One impeller both draws water through a pool robot's filter and throws it upward, so that the reaction holds the robot on walls; at least 10 m³/h is wanted. It sits on an upright 8 mm motor shaft with two flats 6 mm apart and an M4 thread in its end, turning clockwise seen from above at 2,800 rpm with 0.12 N m rated torque. With the shaft's end as datum, the round duct narrows from 31.2 mm radius 12.5 mm below it to 31.1 mm radius 2.5 mm above it, and fixed vanes round a 22 mm hub begin 9.5 mm above it; fine grit passes with the chlorinated water, and 20,000 are needed a year.

High flow at little pressure calls for an axial impeller. It is 60 mm across, which leaves just over 1 mm to the duct for grit and shaft runout, with a 22 mm hub in line with the vanes'.

The blades' pitch is 38 mm. At 2,800 rpm that is 1.77 m/s through 2,447 mm², a ceiling of 260 L/min or 15.6 m³/h. The target of 10 needs 64% of it, and whether the motor's torque suffices is for a flow test to show.

Four blades, 1.8 mm thick along the shaft, each span 70°. Together they cover 280°, so none hides another from above, and the mould opens along the shaft without slides. Its parting follows the middle of each blade.

Glass-filled polypropylene takes up almost no water and keeps the blades stiff. The hub is 15 mm long and cored from below to avoid sinks. The core is 12.5 mm deep, level with the shaft's end, and leaves 2.5 mm at the top; a core 3 mm shallower would leave 5.5 mm there, over walls of about 2 to 3 mm, and that can sink. The hub's tapered bore fits the flats, and the end screw draws it tight.

The model, in FreeCAD:

```python
"""Impeller. Right-hand blades: turning clockwise, seen from above, they throw the water upward. The origin is at the hub's foot, 12.5 mm below the shaft's end, and z points up."""

import math
import FreeCAD as App
import Part
from FreeCAD import Vector

DRAFT, FINE_DRAFT = 1, 0.6
GEAR_W = 15
GEAR_END = 2.5
SHAFT_D = 8
SHAFT_FLATS = 6
END_THREAD = 4
IMPELLER_R = 30
IMPELLER_HUB = 11
BLADES = 4
BLADE_SPAN = 70
BLADE_PITCH = 38
BLADE_T = 1.8


def tan(degrees):
    return math.tan(math.radians(degrees))


def peg(at, d, z0, z1, draft=FINE_DRAFT):
    """A boss or core pin along z, d across at z0."""
    foot, direction, length = Vector(*at, z0), Vector(0, 0, z1 - z0), abs(z1 - z0)
    if draft:
        return Part.makeCone(d / 2, d / 2 - length * tan(draft), length, foot, direction)
    return Part.makeCylinder(d / 2, length, foot, direction)


def around(shape, count=2):
    """The shape, repeated evenly about z."""
    return [shape.rotated(Vector(0, 0, 0), Vector(0, 0, 1), 360 / count * k) for k in range(count)]


def flatted_round(gap, height, draft):
    """A round pin with two flats, standing on z = 0 and narrowing by the draft on its way up."""
    x0 = SHAFT_FLATS / 2 + gap
    x1 = x0 - height * tan(draft)
    y = -SHAFT_D
    outline = Part.makePolygon([Vector(-x0, y, 0), Vector(x0, y, 0), Vector(x1, y, height), Vector(-x1, y, height)], True)
    flats = Part.Face(outline).extrude(Vector(0, 2 * SHAFT_D, 0))
    return peg((0, 0), SHAFT_D + 2 * gap, 0, height, draft).common(flats)


def shaft_socket():
    """The bore, lead-in and screw hole of whatever sits on an 8 mm shaft end with two flats."""
    return [
        flatted_round(0.14, GEAR_W - GEAR_END, FINE_DRAFT),
        peg((0, 0), SHAFT_D + 1.4, 0, 0.7, 45),
        peg((0, 0), END_THREAD + 0.4, 0, GEAR_W + 1, 0),
    ]


def helicoid(r0, r1, z0, z1, flare=0):
    """The room between the blade's screw surface shifted to z0 and to z1; flare widens its foot."""
    def section(share):
        turn = BLADE_SPAN * share
        corners = [Vector(r0, 2 * flare * share, z0), Vector(r1, 2 * flare * share, z0), Vector(r1, 0, z1), Vector(r0, 0, z1)]
        wire = Part.makePolygon(corners, True)
        wire.rotate(Vector(0, 0, 0), Vector(0, 0, 1), turn)
        wire.translate(Vector(0, 0, GEAR_W / 2 + BLADE_PITCH * turn / 360))
        return wire
    return Part.makeLoft([section(k / 4 - 0.5) for k in range(5)], True, False, False, 8)


def under_blade(r1):
    """What the mould's core takes up."""
    return helicoid(IMPELLER_HUB - 2.5, r1, -GEAR_W, -0.2, 0.8)


recess = under_blade(IMPELLER_HUB + 2).cut(peg((0, 0), 2 * IMPELLER_HUB - 1, GEAR_W, -GEAR_W, 1.2))  # under a blade the hub draws the other way

impeller = peg((0, 0), 2 * IMPELLER_HUB, 0, GEAR_W, 1.2)
for shape in around(recess, BLADES):
    impeller = impeller.cut(shape)
impeller = impeller.multiFuse(around(helicoid(IMPELLER_HUB - 1.5, IMPELLER_R, -BLADE_T / 2, BLADE_T / 2), BLADES))
impeller = impeller.cut(peg((0, 0), 2 * IMPELLER_HUB - 5.4, 0, GEAR_W - GEAR_END, DRAFT).cut(peg((0, 0), SHAFT_D + 4.4, GEAR_W - GEAR_END, 0, DRAFT)))  # as deep as the bore, so that the top is about as thick as the walls
for shape in shaft_socket():
    impeller = impeller.cut(shape)

result = impeller.Solids[0]
Part.show(result)
```
